A live centre for lathes needs its front closed round the turning spindle, against coolant and chips. Heights are from the housing's front face, forward positive.

- Housing: 65 mm across, M58 × 1.5 internal thread from the face to -9, its mouth opened to 60.
- Thrust ball bearing, 47 across, from -6.5 to 4.5. Its front washer stands still and must centre itself on the balls.
- Wave spring, 35 × 41.5, on that washer: 2 high as fitted, giving 120 N, and 0.5 when flat. If the spindle is pulled forward, something must stop the washer before the spring is flat.
- Lip seal, 28 × 35 × 4, on the spindle's 28 mm nose, which runs from 4.5 to 21.
- Nothing fixed may reach beyond 20.
- It is tightened, and undone for service, with an ordinary face spanner.
- 5,000 a year.

Only the spring's 120 N loads this part in normal use, so plain C45 is enough, turned from bar and blackened. Thread, seating face, spring seat and seal seat are cut in one chucking, so they run true to each other.

The spigot is 9 mm long. A 3 mm relief behind its thread lets the flange pull down flat on the housing. Inside, a 48 mm pocket leaves the thrust bearing 0.5 mm all round to find its centre. Its step at height 5 stops the washer after 0.5 mm, with the spring still 1.5 mm high. Beyond it a 42 mm recess locates the spring, and a lead-in opens to the 35 mm seal seat, loaded from inside.

The front hole is 29 mm, so a 0.5 mm gap round the nose keeps chips off the lip. The outside is a dome 13.5 mm high. Two 3 mm spanner holes, 3.5 mm deep, stop 3.5 mm short of the spring's seat.

The model, in CadQuery:

```python
"""Cap."""

import cadquery as cq

FRONT_W = 17
THRUST_D = 47
THRUST_W = 11
SEAL_BORE, SEAL_D, SEAL_W = 28, 35, 4  # lip seal
SPRING_H = 2
EDGE = 0.5
HEAD_Z1 = 152
CAP_THREAD_D, CAP_PITCH, CAP_THREAD_L = 58, 1.5, 9  # M58 x 1.5, ISO 261
FRONT_Z0 = 126
FRONT_Z1 = FRONT_Z0 + FRONT_W
RELIEF_W = 2 * CAP_PITCH
LEAD_L = 1
COLLAR_L = 2.5
CAP_D, CAP_H, CAP_FACE_D, DOME_R = 63, 13.5, 46, 20
SPIGOT_L, SPIGOT_NECK_D, SPIGOT_CHAMFER = CAP_THREAD_L, CAP_THREAD_D - 2.3, 1.2
THRUST_Z, CAP_POCKET_D = FRONT_Z1 + COLLAR_L - HEAD_Z1, THRUST_D + 1  # the housing washer centres itself on its balls
SPRING_Z, SPRING_SEAT_D = THRUST_Z + THRUST_W, 42  # the spring also keeps the taper roller bearing behind, in the housing, seated while no work is held
STOP_Z = SPRING_Z + 0.5  # clear of the widest bearings; a pull on the point ends here, before the spring is flat
SPRING_SEAT_Z = SPRING_Z + SPRING_H
SEAL_Z, SEAL_LEAD_D = SPRING_SEAT_Z + LEAD_L, SEAL_D + 0.8  # lead-in, ISO 6194
CAP_BORE_D = SEAL_BORE + 1  # the narrow gap keeps chips off the seal
PIN_HOLE_D, PIN_HOLE_DEPTH, PIN_CIRCLE_D = 3, 3.5, 41  # for a face pin spanner

cap = (
    cq.Workplane("XZ")
    .moveTo(CAP_FACE_D / 2, CAP_H)
    .radiusArc((CAP_D / 2, 0), DOME_R)
    .lineTo(SPIGOT_NECK_D / 2, 0)
    .lineTo(SPIGOT_NECK_D / 2, -RELIEF_W)
    .lineTo(CAP_THREAD_D / 2, -RELIEF_W)
    .lineTo(CAP_THREAD_D / 2, -SPIGOT_L + SPIGOT_CHAMFER)
    .lineTo(CAP_THREAD_D / 2 - SPIGOT_CHAMFER, -SPIGOT_L)
    .lineTo(CAP_POCKET_D / 2 + LEAD_L, -SPIGOT_L)
    .lineTo(CAP_POCKET_D / 2, -SPIGOT_L + LEAD_L)
    .lineTo(CAP_POCKET_D / 2, STOP_Z)
    .lineTo(SPRING_SEAT_D / 2, STOP_Z)
    .lineTo(SPRING_SEAT_D / 2, SPRING_SEAT_Z)
    .lineTo(SEAL_LEAD_D / 2, SPRING_SEAT_Z)
    .lineTo(SEAL_D / 2, SEAL_Z)
    .lineTo(SEAL_D / 2, SEAL_Z + SEAL_W)
    .lineTo(CAP_BORE_D / 2, SEAL_Z + SEAL_W)
    .lineTo(CAP_BORE_D / 2, CAP_H - EDGE)
    .lineTo(CAP_BORE_D / 2 + EDGE, CAP_H)
    .close()
    .revolve(360, (0, 0, 0), (0, 1, 0))
)

pin_holes = (
    cq.Workplane("XY", origin=(0, 0, CAP_H))
    .polarArray(PIN_CIRCLE_D / 2, 0, 360, 2)
    .circle(PIN_HOLE_D / 2)
    .extrude(-PIN_HOLE_DEPTH)
)

result = cap.cut(pin_holes)
```
